- Crossbar of a gate that holds back a leaning stack of blanks. One design should serve both the left and the right lane.
- Datum: the machine's centre line, measured outward along the bar.
- Two sliding shoes carry it, with M6 threads at 16 and 65 mm, and at 1,068 and 1,117 mm. Their spacing varies a little with the welded frame.
- It holds, each by an M8 screw and adjustable by hand: three fingers between 425 and 615 mm; two hangers, at 140 to 230 and 810 to 900 mm; and a sensor, at 775 mm in one lane and 265 mm in the other.
- The stack pushes on the fingers with 80 N, square to the bar.
- Room: from 0 to the side wall at 1,133 mm.
- 40 per year. Wiped down, and touched by operators.

Every fitting on this bar has to slide, so it is mostly slots. One slot from end to end would leave two thin strips. Three slots, each 10 mm wide, cover all the positions and leave 70 mm of solid bar between them. The outer two are long enough for the sensor on either side, so the same bar turned over fits the other lane.

The section is 50 x 10 mm, in 304 stainless. With 80 N at mid-span over 1,003 mm the moment is 20 N m. On the 40 mm left beside a slot that is 30 MPa. The bar bends 2.6 mm if its ends can tilt freely, and less with two screws in each shoe.

The shoe holes are 9 mm for M6 screws with washers, so the shoes find their own spacing. At 1,121 mm long, it clears the wall by 6 mm. Laser cutting makes the outline and slots. The edges are brushed.

The part in CadQuery (millimetres):

```python
"""Gate bar."""

import cadquery as cq

CLEAR = {4: 4.5, 5: 5.5, 6: 6.6, 8: 9, 10: 11, 12: 13.5, 16: 17.5}
EDGE_BREAK = 0.25  # brushed onto the cut edges that a hand meets, on pieces that aren't tumbled
HALF, PLATE = 1143, 10
INNER = HALF - PLATE
BAR_THICK = 25
POST_WIDTH = 50
FACES = ((POST_WIDTH / 2, 1), (INNER - BAR_THICK, -1))  # the two guide faces of a lane, and the way each looks
SHOE_LIP = 18
SHOE_FRONT_SCREWS = (-9, 40)
GATE_BAR, GATE_SLOTS = (50, 10), ((110, 300), (380, 660), (740, 1000))

GATE_SCREWS = [face + way * off for face, way in FACES for off in SHOE_FRONT_SCREWS]

bar = (
    cq.Workplane("XY")
    .center(sum(face for face, _ in FACES) / 2, 0)
    .box(FACES[1][0] - FACES[0][0] + 2 * SHOE_LIP + 2, GATE_BAR[0], GATE_BAR[1], centered=(True, True, False))
    .edges("|Z")
    .fillet(4)
)
for start, end in GATE_SLOTS:
    bar = bar.cut(
        cq.Workplane("XY")
        .center((start + end) / 2, 0)
        .slot2D(end - start + GATE_BAR[1], GATE_BAR[1])
        .extrude(GATE_BAR[1])
    )
bar = bar.faces("|Z").edges().chamfer(EDGE_BREAK)
bar = (
    bar.faces(">Z")
    .workplane(origin=(0, 0, 0))
    .pushPoints([(y, 0) for y in GATE_SCREWS])
    .hole(CLEAR[8])  # for M6 under washers, so that the shoes find their own width
)

result = bar
```
